One side of the fork that carries a tilting rotor beam. Five are needed a year.

Use the tilt axis as datum, with distances along it counted from the fork's middle. Your part stands on a block whose top is 48 below the axis and which ends 32 from the middle. M5 screws come up from it at ±25, reaching 10 mm in, with 4 mm dowels at ±12 standing 6 mm proud, all 26 from the middle. A 608 bearing (22 × 8 × 7) sits with its inner end 20 from the middle, against the beam's hub. A 10 mm shaft step passes outward from the bearing. On top, 24 above the axis, lies a tie plate with M4 screws at ±28, reaching 7 mm in, also 26 from the middle.

A rod swings past, its near side 42 from the middle. The worst load is 1.5 kN sideways on the bearing, after a yaw run-away. The outer face is on show and should stay plain.

The block and hub leave room for a plate from 20 to 32 mm, so it is 12 mm thick, milled from 6061 and anodised dark. It is 70 mm wide and 72 mm high.

The bearing is pressed in from the inner side, into a 21.98 mm seat 7 mm deep. Only a 12 mm hole then shows outside, 1 mm clear of the shaft step all round. Below the seat an 18 mm relief, 1 mm deep, leaves a shoulder that touches the outer ring alone.

At 1.5 kN the foot bends with 1,500 × 48 = 72 N·m; on 12 × 70 mm that is 7 MPa. Two 4 mm dowels take the sideways force at about 60 MPa, so the screws needn't.

The M5 threads are 12 mm deep for 10 mm of screw. The M4 threads on top stand at ±28, well outside the bearing seat.

CAD program (FreeCAD, mm):

```python
"""Front cheek. It lies on its outer face, 32 from the fork's middle; z runs inward along the tilt axis, and y points up from it."""

import FreeCAD as App
import Part
from FreeCAD import Vector

THREAD = {3: 0.5, 4: 0.7, 5: 0.8, 6: 1.0, 10: 1.5, 12: 1.75}  # ISO coarse pitches
REAM_STOCK, REAM_ROOM = 0.2, 1  # a reamed hole is drilled so much smaller and deeper
LEAD = 0.5  # lead-in chamfer of bores, spigots and shaft ends
CHEEK_W, CHEEK_T, CHEEK_LOW, CHEEK_HIGH = 70, 12, -48, 24
CHEEK_SCREW_X = 25
CHEEK_TAP = 12
DOWEL_X = 12
DOWEL_D = 4
DOWEL_HOLE_H = 7
BEARING_W = 7
BEARING_SEAT = 21.98  # N7: the outer ring is pressed in
RELIEF_D, RELIEF_H, CHEEK_HOLE = 18, 1, 12  # the seat's shoulder bears on the outer ring only
CAP_SCREW_X = 28
CAP_TAP = 9
Y = Vector(0, 1, 0)
Z = Vector(0, 0, 1)


def tap_drill(d):
    return round(d - THREAD[d] + 0.04, 1)


def drilled_depth(d, thread_depth):
    """A blind tapped hole is drilled three pitches deeper than its thread."""
    return round(thread_depth + 3 * THREAD[d], 1)


def sunk(shape, point, z_dir, d, depth, lead=0.0):
    """A bore at the point of a face that looks along z_dir, with a lead-in chamfer."""
    shape = shape.cut(Part.makeCylinder(d / 2, depth, point, -z_dir))
    if lead:
        shape = shape.cut(Part.makeCone(d / 2 + lead, d / 2, lead, point, -z_dir))
    return shape


def tapped(shape, point, z_dir, d, depth):
    """A blind tapped hole at the point."""
    shape = sunk(shape, point, z_dir, d, depth)
    return sunk(shape, point, z_dir, tap_drill(d), drilled_depth(d, depth))


def reamed(shape, point, z_dir, d, depth, lead=0.0):
    """A blind reamed hole at the point, with room for the reamer's chips."""
    shape = sunk(shape, point, z_dir, d, depth, lead)
    return sunk(shape, point, z_dir, d - REAM_STOCK, depth + REAM_ROOM)


plate = Part.makeBox(CHEEK_W, CHEEK_HIGH - CHEEK_LOW, CHEEK_T, Vector(-CHEEK_W / 2, CHEEK_LOW, 0))

seat = Vector(0, 0, CHEEK_T)
plate = sunk(plate, seat, Z, BEARING_SEAT, BEARING_W, LEAD)
plate = sunk(plate, seat, Z, RELIEF_D, BEARING_W + RELIEF_H)
plate = sunk(plate, seat, Z, CHEEK_HOLE, CHEEK_T)

for x in (-CHEEK_SCREW_X, CHEEK_SCREW_X):
    plate = tapped(plate, Vector(x, CHEEK_LOW, CHEEK_T / 2), -Y, 5, CHEEK_TAP)
for x in (-DOWEL_X, DOWEL_X):
    plate = reamed(plate, Vector(x, CHEEK_LOW, CHEEK_T / 2), -Y, DOWEL_D, DOWEL_HOLE_H, LEAD)
for x in (-CAP_SCREW_X, CAP_SCREW_X):
    plate = tapped(plate, Vector(x, CHEEK_HIGH, CHEEK_T / 2), Y, 4, CAP_TAP)

result = plate
Part.show(result)
```
